The fork is the fixed upper half of a laboratory clamp for flask necks and condensers, 15 to 50 mm across. A hinged finger closes against it from below.

Distances are from the hinge axis. An 8 mm arm lies behind, its centreline through that axis; its front end is a knurled spigot, 6 mm in diameter and 11 mm long. The hinge pin is 3 × 10 mm, tight in the finger's 4.8 mm tongue. A swivel barrel, 9.9 mm in diameter and 16 mm long, sits 19 mm forward and 16 mm up. A 6 mm screw crosses it, its lower end swinging 22° forward and 17° back.

The finger ends in one prong, 8 mm thick with its sleeve, bent 67.5 mm out and ending about 90 mm out. It must pass through the fork. Glass may touch only soft sleeves, 1 mm thick.

The screw pulls the barrel down with up to 150 N, at up to 24 mm from the hinge. Surfaces are wiped with 70% ethanol. Quantity: 20,000 a year.

Socket, hinge, eye and two prongs have to stay in line, so I cast them as one piece. Zinc die casting suits 20,000 a year; the bores are finished afterwards and the fork is chromed.

The prongs stand 26 mm apart. With sleeves on, the finger passes with 5 mm to spare on each side. They bend down 67.5 mm out, where the finger bends up, to hook round the glass. Their round 6 mm section gives the sleeves an even wall.

At the tips the screw's pull becomes 150 × 24 / 87 ≈ 41 N, or 20.5 N a prong. At the yoke, 56 mm back, that bends the prong at 20.5 × 56 / 21.2 ≈ 54 MPa.

The eye has a 10 mm bore in a 14 mm boss. A tapered window through it lets the screw swing. The hinge holes are 3.1 mm, so the pin turns in the fork's cheeks. The arm's spigot is pressed into a blind 5.9 mm socket, 12 mm deep.

CAD program (CadQuery, mm):

```python
"""Fork."""

from math import cos, radians, sin
import cadquery as cq

draft = 1
eye_x = -19
eye_z = 16
eye_d = 14
eye_w = 16
barrel_d = 10
body_w, body_r, body_end, tongue_w, tongue_r, tongue_play, pin_d = 11, 2, 19.5, 4.8, 4, 0.3, 3
pin_play = 0.1
eye_r = 0.6
window_w = 7
window_rear = -12.5
fork_window = 14
prong_d, prong_y, yoke_x, yoke_r, knee_r = 6, 13, -31, 8, 6
knee, shin, shin_angle, claw, claw_angle = cq.Vector(-67.5, 0, 23.5), 22, 12.5, 22, 25
prong_root = knee + cq.Vector(cos(radians(shin_angle)), 0, -sin(radians(shin_angle))) * shin
prong_tip = knee - cq.Vector(cos(radians(claw_angle)), 0, sin(radians(claw_angle))) * claw
spigot_d = 6
spigot_fit = 0.1
spigot_depth = 12


def round_bar(points, bend_r, r, domed=False):
    """A round bar along a path with rounded bends, with a half ball on its far end if domed."""
    path = cq.Wire.makePolygon(points).fillet(bend_r)
    start = cq.Plane(points[0], (0, 1, 0) if domed else None, points[1] - points[0])
    bar = cq.Workplane(start).circle(r).sweep(path)
    if domed:
        end = cq.Plane(points[-1], (0, 1, 0), points[-1] - points[-2])
        bar = bar.union(cq.Workplane(end).sphere(r, angle1=0, angle2=90))
    return bar


def prong(r):
    return round_bar([prong_root, knee, prong_tip], knee_r, r, domed=True)


def eye():
    return (
        cq.Workplane("XZ")
        .moveTo(eye_x, eye_z)
        .circle(eye_d / 2)
        .extrude(eye_w / 2, taper=draft)
        .mirror("XZ", union=True)
        .edges("<Y or >Y")
        .fillet(eye_r)
    )


def window(length):
    """Room for the adjusting screw to swing in a jaw's eye."""
    outline = cq.Sketch().rect(length + 0.5, window_w).vertices().fillet(3)
    return (
        cq.Workplane("XY", origin=(window_rear - length / 2, 0, eye_z + eye_d))
        .placeSketch(outline)
        .extrude(-2 * eye_d - 1, taper=draft)
    )


def tongue_room():
    """The slot that the finger's tongue swings in."""
    outline = cq.Sketch().rect(18, tongue_w + tongue_play + 0.4).vertices().fillet(1)
    return (
        cq.Workplane("XY", origin=(-4, 0, -body_w))
        .placeSketch(outline)
        .extrude(body_w + tongue_r + 0.7, taper=draft)
    )


def fork_body():
    half = body_w / 2
    points = [(body_end, -half), (body_end, half), (1, half), (eye_x + 4, eye_z + 5), (eye_x - 3, eye_z + 7), (yoke_x, eye_z + 2),
              (yoke_x, eye_z - 3), (eye_x - 3, eye_z - 7), (eye_x + 2, eye_z - 6), (-10, 7), (-7, -half)]
    outline = cq.Sketch().polygon(points + points[:1])
    for (x, z), r in (
        ((1, half), 12),
        ((-10, 7), 2.5),
        ((-7, -half), 2.5),
        ((eye_x - 3, eye_z + 7), 2.5),
        ((eye_x - 3, eye_z - 7), 2.5),
    ):
        outline = outline.reset().vertices(cq.selectors.NearestToPointSelector((x, z, 0))).fillet(r)
    outline.reset()
    return (
        cq.Workplane("XZ")
        .placeSketch(outline)
        .extrude(half, taper=draft)
        .mirror("XZ", union=True)
        .edges("<Y or >Y")
        .filter(lambda e: yoke_x + 1 < e.Center().x < body_end - 1)
        .fillet(body_r)
    )


def fork_casting():
    slope = cq.Plane(prong_root, prong_root - knee, (sin(radians(shin_angle)), 0, cos(radians(shin_angle))))
    reach = yoke_x - prong_root.x
    yoke = [
        slope.toWorldCoords((x, y, 0))
        for x, y in ((0, prong_y), (reach, prong_y), (reach, -prong_y), (0, -prong_y))
    ]
    return (
        round_bar(yoke, yoke_r, prong_d / 2)
        .union(prong(prong_d / 2).translate((0, prong_y, 0)))
        .union(prong(prong_d / 2).translate((0, -prong_y, 0)))
        .union(fork_body())
        .union(eye())
        .cut(window(fork_window))
        .cut(tongue_room())
    )


pin_hole = cq.Workplane("XZ").circle((pin_d + pin_play) / 2).extrude(eye_w, both=True)
barrel_hole = cq.Workplane("XZ").moveTo(eye_x, eye_z).circle(barrel_d / 2).extrude(eye_w, both=True)
spigot_hole = (
    cq.Workplane("YZ", origin=(body_end, 0, 0))
    .circle((spigot_d - spigot_fit) / 2)
    .extrude(-spigot_depth)
)

result = fork_casting().cut(pin_hole).cut(barrel_hole).cut(spigot_hole)
```
